- Purpose: carries a torch cleaning station clear of the plate that hangs under a gantry carriage, and sets its tilt.
- Rear neighbour: a vertical steel plate, about 90 mm wide at this place. The part is joined to its face for good.
- Front neighbour: a 10 mm mounting plate. Its centre of support is 190 mm straight out from the rear plate, and it looks outward and 22° downward.
- The cleaner weighs 11 kg. Its weight acts about 55 mm beyond the front end and 70 mm to one side.
- Spatter falls on it.
- Volume: 40 a year.

With its weight to one side, the cleaner twists the arm with 11 × 9.81 × 0.07 = 7.6 N m as well as bending it with 26 N m. A closed tube suits both; a flat bar would be soft in twist.

I choose square box section, 60 x 60 x 4, in S235. It leaves room for a weld on both sides of the 90 mm plate. Bending gives under 2 MPa at the root, so the size follows from a broad, stiff footing and not from strength.

The tilt is made with the saw. The rear end is square and the front is cut at 22°, so the upper side is about 202 mm long and the lower one 178. The mounting plate then lies flat on the cut, and no wedge or adjustable joint is needed.

The model, in build123d:

```python
"""Cleaner arm. x runs straight out from the face of the rear plate, and y points down."""

import math
from collections import defaultdict, namedtuple
from functools import cache
from build123d import *

X = Vector(1, 0, 0)
Y = Vector(0, 1, 0)
CUT = Mode.SUBTRACT


def polar(radius, angle):
    return radius * math.cos(math.radians(angle)), radius * math.sin(math.radians(angle))


PITCH = {3: 0.5, 4: 0.7, 5: 0.8, 6: 1, 8: 1.25, 10: 1.5, 12: 1.75, 16: 2, 20: 2.5}  # ISO 261
BAY = 4000
RUNWAY_Z = 3470
RUNWAY_DEPTH = 760
RUNWAY_WIDTH = 450
RUNWAY_TOP = RUNWAY_Z + RUNWAY_DEPTH / 2
PLATE = 12
FLANGE = 20
HEAVY = 30
BACK_WEB = 15
SADDLE_PLATE = 24
CLEANER_TILT = 22  # degrees by which the mounting plate looks below the horizontal
COLUMN = 740 + PLATE
COLUMN_LIFT = 40
COLUMN_START = COLUMN_LIFT + HEAVY
BUTTRESS_REACH = 480
BUTTRESS_HEIGHT = 1180
SEAT, BED = 21, 3  # a welded bar, and the part of it that is the moulded bed
GUIDE_HEIGHT = 70
BOOM_Z = 3515
BOOM_WIDTH = 560 + 2 * PLATE
BOOM_DEPTH = 640
BOOM_TIP = -3165
CARRIAGE_FRONT = -SEAT - GUIDE_HEIGHT - SADDLE_PLATE
BOOM_ROOT = CARRIAGE_FRONT - BED - HEAVY
BOOM_LENGTH = BOOM_ROOT - BOOM_TIP
BOOM_BOTTOM = BOOM_Z - BOOM_DEPTH / 2
SLIDE_LENGTH = 2440
RAIL_LENGTHS = dict(X=BAY // 2, Y=2980, Z=SLIDE_LENGTH - 40)
SADDLE_Z = (3200, 3840)
BUFFER = (80, 70)
POST_D = 100
POST_LOW = 1818
TRACK_TOP = 1050
DECK_X = (-3500, -1550)
DECK_Z = 1245
DECK = 10
RAILING, RAILING_TOP, RAILING_BAY = 40, 1810, 670
SLOPE = math.degrees(math.atan2(BUTTRESS_REACH, BUTTRESS_HEIGHT))
Stock = namedtuple("Stock", "kind width height wall length mitres", defaults=((0, 0),))
BARS = {  # sawn lengths
    "Column wall": Stock("rect", COLUMN - PLATE, PLATE, 0, RUNWAY_TOP - COLUMN_START - PLATE),
    "Runway flange": Stock("rect", RUNWAY_WIDTH, FLANGE, 0, BAY - 2 * FLANGE),
    "Runway back web": Stock("rect", RUNWAY_DEPTH - 2 * FLANGE, BACK_WEB, 0, BAY - 2 * FLANGE),
    "Runway nut bar": Stock("rect", 80, FLANGE, 0, RUNWAY_DEPTH - 2 * FLANGE),
    "Boom top": Stock("rect", BOOM_WIDTH - 2 * PLATE, PLATE, 0, BOOM_LENGTH),
    "Boom bottom": Stock("rect", BOOM_WIDTH - 2 * PLATE, PLATE, 0, BOOM_LENGTH),
    "Boom guide web": Stock("rect", BOOM_DEPTH, PLATE, 0, BOOM_LENGTH),
    **{f"{k} {side} seat": Stock("rect", width, SEAT - BED, 0, length) for k, length in (RAIL_LENGTHS | dict(X=BAY)).items() for side, width in (("wide", 130), ("narrow", 80))},
    "Saddle spacer": Stock("rect", 40, 20, 0, SADDLE_Z[1] - SADDLE_Z[0] - 40),
    "Chain support": Stock("box", 100, 50, 6, 280),
    "Chain driver": Stock("box", 120, 120, 6, 90),
    "Chain kerb": Stock("rect", 6, 30, 0, BAY),
    "Jack block": Stock("rect", 30, 20, 0, 60),
    "Eye pad": Stock("rect", 60, 25, 0, 100),
    "Striker block": Stock("rect", 60, 60, 0, 140),
    "Striker pad": Stock("rect", BUFFER[0], 10, 0, 180),
    "Guard pipe": Stock("tube", 30, 30, 2, BAY),
    "Guard post": Stock("rect", 20, 20, 0, 290),
    "Track beam": Stock("box", 100, 160, 6, BAY),
    "Track bearer": Stock("box", 100, 120, 6, 860, (0, SLOPE)),
    "Track post": Stock("box", 80, 80, 5, TRACK_TOP - 260 - FLANGE - COLUMN_START),
    "Track fishplate": Stock("rect", PLATE, 120, 0, 400),
    "Track tie": Stock("box", 120, 40, 4, 340),
    "Hose post": Stock("tube", POST_D, POST_D, 8, BOOM_BOTTOM - FLANGE - POST_LOW),
    "Post nut bar": Stock("rect", 100, FLANGE, 0, BOOM_WIDTH - 2 * PLATE),
    "Tow bar": Stock("rect", RAILING, RAILING, 0, RAILING_BAY - RAILING),
    "Guide rib": Stock("rect", 10, 20, 0, 120),
    "Trolley beam": Stock("box", 40, 100, 4, DECK_X[1] - DECK_X[0] - 40),
    "Collector arm": Stock("box", 110, 60, 6, 720),
    "Cleaner arm": Stock("box", 60, 60, 4, 190, (0, -CLEANER_TILT)),
    "Railing post": Stock("box", RAILING, RAILING, 4, RAILING_TOP - RAILING - DECK_Z - DECK),
    "Railing top": Stock("box", RAILING, RAILING, 4, DECK_X[1] - DECK_X[0]),
    "Railing bar": Stock("box", 30, 30, 2, RAILING_BAY - RAILING),
    "Hose arm": Stock("rect", 20, 20, 0, 265),
    "Hose arm end": Stock("rect", 20, 20, 0, 150, (-30, 0)),
}
HOLES = defaultdict(list)
FRONT = Plane(origin=(0, 0, 0), x_dir=X, z_dir=-Y)  # sketch x, y are the piece's x, z
SIDE = Plane.YZ  # sketch x, y are the piece's y, z


def outline(plane, points, radius=0):
    with BuildSketch(plane) as sketch:
        Polygon(*points, align=None)
        if radius:
            fillet(sketch.vertices(), radius)
    return sketch.sketch


def spun(points, mode=Mode.ADD):
    """Revolves (radius, z) points about Z."""
    revolve(outline(FRONT, points), Axis.Z, mode=mode)


def tap_drill(size):
    return {8: 6.8, 12: 10.2}.get(size, size - PITCH[size])


@cache
def bit(d, depth, thread, through, sunk_d, sunk, reamed):
    """The room that drill, tap and counterbore leave."""
    core, end = (tap_drill(d) if thread else d) / 2, depth + 0.5 * through
    steps = [(sunk_d / 2, sunk)] * bool(sunk) + [(d / 2, thread)] * bool(thread and not through) + [(d / 2 if through else core, end)]
    points, top = [(0, 0.5)], 0.5
    for radius, deep in steps:
        points += [(radius, top), (radius, -deep)]
        top = -deep
    with BuildPart() as p:
        spun(points + [(0, -end - (not through) * core / math.tan(math.radians(59)))])
    return p.part


def drilled(name):
    """Cuts the holes that HOLES lists for a piece; the cleaner arm has none."""
    if HOLES[name]:
        add([Plane(h.at, z_dir=h.axis) * bit(*h[2:]) for h in HOLES[name]], mode=CUT)


name = "Cleaner arm"

s = BARS[name]
spare = s.width * any(s.mitres)
with BuildPart() as p:
    with BuildSketch(SIDE.offset(-spare)):
        if s.kind == "rect":
            Rectangle(s.width, s.height)
        elif s.kind == "box":
            RectangleRounded(s.width, s.height, 2 * s.wall)
            RectangleRounded(s.width - 2 * s.wall, s.height - 2 * s.wall, s.wall, mode=CUT)
        else:
            Circle(s.width / 2)
            Circle(s.width / 2 - s.wall, mode=CUT)
    extrude(amount=s.length + 2 * spare)
    if spare:
        for x, mitre, keep in zip((0, s.length), s.mitres, (Keep.TOP, Keep.BOTTOM)):
            split(bisect_by=Plane((x, 0, 0), z_dir=(*polar(1, -mitre), 0)), keep=keep)
    drilled(name)

result = p.part
```
